A hollow reducer rolls a robot's forearm, and a toothed belt turns its input. We need the pulley on that input.

The input is a tube end, 54 mm outside and 36 mm inside, projecting 7.6 mm from the reducer, with six M4 threads on a 45 mm circle in its face. Take that face as zero, positive away from the reducer. The belt is HTD 5M, 15 mm wide, centred at +32 mm, and the pulley has 48 teeth.

A plastic cable sleeve, 33 mm in diameter, passes through the middle and turns at another speed. The belt is slipped on from the free end with the pulley already in place. The motor's pulley stops the belt from wandering toward the free end; nothing yet stops it toward the reducer.

Peak torque is 6.2 N m at 2500 rpm, with frequent reversals. It is dry in there. 300 a year.

The belt runs well clear of the reducer, so the pulley becomes a cup: a web screwed to the input's face and a toothed rim reaching out from it. Aluminium 6061-T6 keeps the reversing mass low, and at 6.2 N m the belt pulls only 162 N. It is turned, then the belt grooves are milled.

A 4 mm lip fits over the 54 mm tube and centres the pulley. The web is 8 mm thick, with a 36 mm hole that leaves the cable sleeve free.

Beyond the web the bore opens to 56 mm. The M4 heads on their 45 mm circle fit inside it, and a key reaches them from the free end. About 7 mm of metal remains under the grooves.

The teeth are 18 mm wide for the 15 mm belt. There is one flange, 82 mm across, on the reducer's side. The free end stays open, so the belt slides on.

The part in CadQuery (millimetres):

```python
"""J4 pulley."""

import math
import cadquery as cq

CLEAR = {3: 3.4, 4: 4.5, 5: 5.5, 6: 6.6, 8: 9, 10: 11, 12: 13.5}
LEAD = 0.6  # lead-in chamfer of seats, spigots and shaft ends

WAVE_INPUT_PCD = 45
BELT_PITCH = 5
BELT_LAND = 0.57
GROOVE_W, GROOVE_D = 3.3, 2.2
BELT_4_DRIVEN = 48


def pitch_radius(teeth):
    return teeth * BELT_PITCH / (2 * math.pi)


J4_PULLEY_TIP, J4_PULLEY_LENGTH, J4_PULLEY_FACE = pitch_radius(BELT_4_DRIVEN) - BELT_LAND, 41, 18
J4_TEETH_FROM = J4_PULLEY_LENGTH - J4_PULLEY_FACE

# (radius, z) from the lower end to the upper
outside = [(31, -4), (31, J4_TEETH_FROM - 2), (41, J4_TEETH_FROM - 2), (41, J4_TEETH_FROM), (J4_PULLEY_TIP, J4_TEETH_FROM), (J4_PULLEY_TIP, J4_PULLEY_LENGTH)]
inside = [(27.02 + LEAD, -4), (27.02, LEAD - 4), (27.02, 0), (18, 0), (18, 8), (28, 8), (28, J4_PULLEY_LENGTH)]

pulley = (
    cq.Workplane("XZ")
    .polyline(outside + inside[::-1])
    .close()
    .revolve(360, (0, 0, 0), (0, 1, 0))
)

grooves = (
    cq.Workplane("XY", origin=(0, 0, J4_TEETH_FROM))
    .polarArray(J4_PULLEY_TIP - GROOVE_D + 2, 0, 360, BELT_4_DRIVEN)
    .slot2D(4, GROOVE_W)
    .extrude(J4_PULLEY_FACE)
)

holes = (
    cq.Workplane("XY", origin=(0, 0, -1))
    .polarArray(WAVE_INPUT_PCD / 2, 0, 360, 6)
    .circle(CLEAR[4] / 2)
    .extrude(10)
)

result = pulley.cut(grooves).cut(holes)
```
